In a mains voltage stabilizer, 50 A has to pass from a circuit breaker to a changeover switch, both clipped side by side on rails. Their terminals face forward in one plane and at one height, with centres 146 mm apart, and each mouth is 9 mm wide, 7 mm high and 13 mm deep, with its clamp screw 7 mm behind the plane. An earthed steel tray lined with 0.5 mm film stands 12.5 mm in front of the plane, and a live strip of another potential starts 11.7 mm beyond the centre of the switch's terminal; bare live metal must keep 5.5 mm of air or have solid insulation, and 1,200 links are needed a year.

Both mouths lie in one plane at one height, so a flat comb joins them without a bend. It is laser cut from 2.5 mm copper.

The bar is 7 mm wide: 50 A over 17.5 mm² is 2.9 A/mm², and the loss is 0.0175 × 0.146 / 17.5 × 50² = 0.36 W. Its front edge stands 7.5 mm out from the terminals, which leaves 5 mm to the tray. That is less than 5.5 mm and relies on the tray's film; the link is also coated with epoxy between its pins. At the switch the bar ends 4 mm past the pin's centre and keeps 7.7 mm from the neighbouring strip.

The pins are 5 mm wide and carry 4 A/mm². In 9 mm mouths they have 2 mm to spare on each side, for wherever the devices settle on their rails. At 11.5 mm long they reach 4.5 mm past the clamp screw's axis and stop short of the mouth's end.

The model, in CadQuery:

```python
"""Feed link. From the breaker's pole to the first common of the mode switch."""

import cadquery as cq

DEVICE_X = 73
POLE = 17.7
LINK_T, LINK_W, LINK_PIN, LINK_IN = 2.5, 7, 5, 11.5  # comb pins
ON_EDGE = (True, False, False)
INNER_POLE, OUTER_POLE = DEVICE_X - POLE / 2, DEVICE_X + POLE / 2
pins = [OUTER_POLE, -INNER_POLE]

link = (
    cq.Workplane("XY", origin=((min(pins) + max(pins)) / 2, 0.5, 0))
    .box(max(pins) - min(pins) + LINK_PIN + 3, LINK_W, LINK_T, centered=ON_EDGE)
    .edges("|Z")
    .fillet(1)
)
link = link.union(
    cq.Workplane("XY")
    .pushPoints([(x, -LINK_IN) for x in pins])
    .box(LINK_PIN, LINK_IN + 1, LINK_T, centered=ON_EDGE)
)

result = link
```
